Design the tread for the driven wheels of a 740 kg (laden) indoor robot.
- Hub: an aluminium rim 138 mm across and 44 wide, with a raised crown in its middle, 152 across and 31 wide.
- The axle stands 82.5 mm above the floor; the wheel arch has a radius of 90.
- Load per wheel: up to 2.3 kN at rest. Drive torque: 34 N m steady, 100 N m peak. Speed: 1.5 m/s.
- The robot turns on the spot, so the tread is scrubbed sideways and must not creep off the rim.
- Floor: dry, sealed concrete with edges up to 4 mm. A quick stop needs a friction of about 0.34 with the load centred.
- 600 a year.

Scrubbing and peak torque both try to move the tread on its rim, so I mould it directly onto the hub and don't fit a loose ring. The material is polyurethane of 93 Shore A, hard enough to carry 2.3 kN on a thin layer.

The outside is 165 mm, from the axle's height, which leaves 7.5 to the arch. Over the crown the tread is 6.5 thick. On each side a lip 6.5 wide reaches 7 mm down beside the crown. The lips hold the tread sideways by shape, and the bond has only the torque to carry: 100 N m at a radius of 76 is 1,320 N, over 14,800 mm² of crown, or 0.09 MPa.

It uses the rim's full width of 44. The outer edges are rounded by 3, so that they don't tear when the wheel turns on the spot.

The part in OpenSCAD (millimetres):

```openscad
// Tyre.

$fn = 240;

WHEEL_D = 165;
WHEEL_W = 44;
RIM_D = 138;
TREAD_T = 6.5;  // the tread wraps round a raised crown of the rim, which keys it

CROWN_D = WHEEL_D - 2 * TREAD_T;
CROWN_W = WHEEL_W - 2 * TREAD_T;

EDGE_R = 3;
eps = 0.01;

// Half section: x is the radius, y runs along the axle.
module tyre_section() {
    difference() {
        offset(r = EDGE_R, $fn = 96) offset(delta = -EDGE_R)
            translate([0, -WHEEL_W / 2]) square([WHEEL_D / 2, WHEEL_W]);
        translate([-eps, -WHEEL_W / 2 - eps])
            square([RIM_D / 2 + eps, WHEEL_W + 2 * eps]);
        translate([0, -CROWN_W / 2]) square([CROWN_D / 2, CROWN_W]);
    }
}

module tyre() {
    rotate_extrude() tyre_section();
}

tyre();
```
